In a small robot that falls over in use, this part carries a 146 g lithium pack of 68 × 58.6 × 18.8 mm above an aluminium deck, with squeezed foam taking 8.8 mm at each end of the pack, 7.5 mm before and behind it and 0.6 mm under and over it. Taking the middle of the deck's top as datum, it is held by M3 screws from below at x ±36.5, y ±26, leaves the deck free up to z 4.5 for cables, and meets a lid whose underside is at z 26, whose front and rear skirts have their inner faces at y ±38.3 with a 1.2 mm bend radius, and whose M2.5 screws enter at z 19.5, at x ±18 in front and ±36 behind. A fall pushes 100 N fore or aft at z 74, all of which passes through this part; 3,000 a year.

The pack and its foam need 85.6 × 73.6 mm inside. With 1.2 mm walls that gives 88 × 76 mm outside, and 0.3 mm of play to each skirt. I choose steel DC01, laser cut, with four walls bent up and powder coated: it shields the cells and holds pressed-in threads where the sheet is too thin to tap.

Four 4.2 mm holes in the floor take clinched M3 feet, 6 mm long, which put the underside 4.8 mm above the deck. In a fall each foot sees about 100 × 74 / 52 / 2 = 71 N. Four more such holes in the front and rear walls take clinch nuts for the lid.

The side walls rise to the lid's underside and carry it. Their upper corners are rounded to 2.4 mm, and the front and rear walls stop 1.2 mm lower, because both would otherwise foul the inside of the lid's bends. The corners stay open, so each wall bends freely.

The model, in build123d:

```python
"""Battery tray. The origin is the middle of the floor's underside. Its walls stand inside the lid."""

from build123d import *

UP = (Align.CENTER, Align.CENTER, Align.MIN)
SIDES = (-1, 1)
CHASSIS_TOP = 63
CLINCH_HOLE = 4.2
BOX_W = 88
BOX_D = 79
BOX_TOP = 90.2
BOX_T = 1.2
BOX_R = 1.2
BOX_SCREW_X = 18
BOX_SCREW_Z = 82.5
BOX_FOOT = (36.5, 26)
BOX_FOOT_L = 6
LID_PLAY = 0.3
REAR_SCREW_X = 36
BOX_Z = CHASSIS_TOP + BOX_FOOT_L - BOX_T
TRAY_D = BOX_D - 2 * (BOX_T + LID_PLAY)


def corners(x, y):
    return [(a * x, b * y) for a in SIDES for b in SIDES]


BOX_SCREWS = [(s * x, side) for s in SIDES for x, side in ((BOX_SCREW_X, -1), (REAR_SCREW_X, 1))]  # x, and front or rear


def channel(width, height, wall, radius):
    """The section of a sheet bent to a U that is open downward; its outer top lies at 0."""
    hanging = (Align.CENTER, Align.MAX)
    with BuildSketch(mode=Mode.PRIVATE) as section:
        RectangleRounded(width, 3 * height, radius + wall, align=hanging)
        with Locations((0, -wall)):
            RectangleRounded(width - 2 * wall, 3 * height, radius, align=hanging, mode=Mode.SUBTRACT)
        Rectangle(2 * width, height, align=hanging, mode=Mode.INTERSECT)
    return section.sketch


def on_wall(x, side, y, z):
    """A place on the box's front or rear wall; its z points outward."""
    return Pos(x, side * y, z) * Rot(-90 * side, 0, 0)


bend = BOX_R + BOX_T
side_h = BOX_TOP - BOX_T - BOX_Z
with BuildPart() as tray:
    with BuildSketch(Plane.YZ):  # floor, front and rear wall
        add(channel(TRAY_D, side_h - BOX_R, BOX_T, BOX_R), rotation=180)
    extrude(amount=BOX_W / 2 - bend, both=True)
    with BuildSketch(Plane.XZ):  # bends of the side walls
        add(channel(BOX_W, bend, BOX_T, BOX_R), rotation=180)
    extrude(amount=TRAY_D / 2 - bend, both=True)
    with BuildSketch(Plane.YZ.offset(BOX_W / 2 - BOX_T), Plane.YZ.offset(-BOX_W / 2)) as side:
        with Locations((0, bend)):
            Rectangle(TRAY_D, side_h - bend, align=(Align.CENTER, Align.MIN))
        fillet(side.vertices().group_by(Axis.Y)[-1], bend)
    extrude(amount=BOX_T, dir=(1, 0, 0))
    with Locations(*corners(*BOX_FOOT)):
        Cylinder(CLINCH_HOLE / 2, BOX_T, align=UP, mode=Mode.SUBTRACT)
    with Locations(*[on_wall(x, side, TRAY_D / 2, BOX_SCREW_Z - BOX_Z) for x, side in BOX_SCREWS]):
        Hole(CLINCH_HOLE / 2, BOX_T)

result = tray.part
```
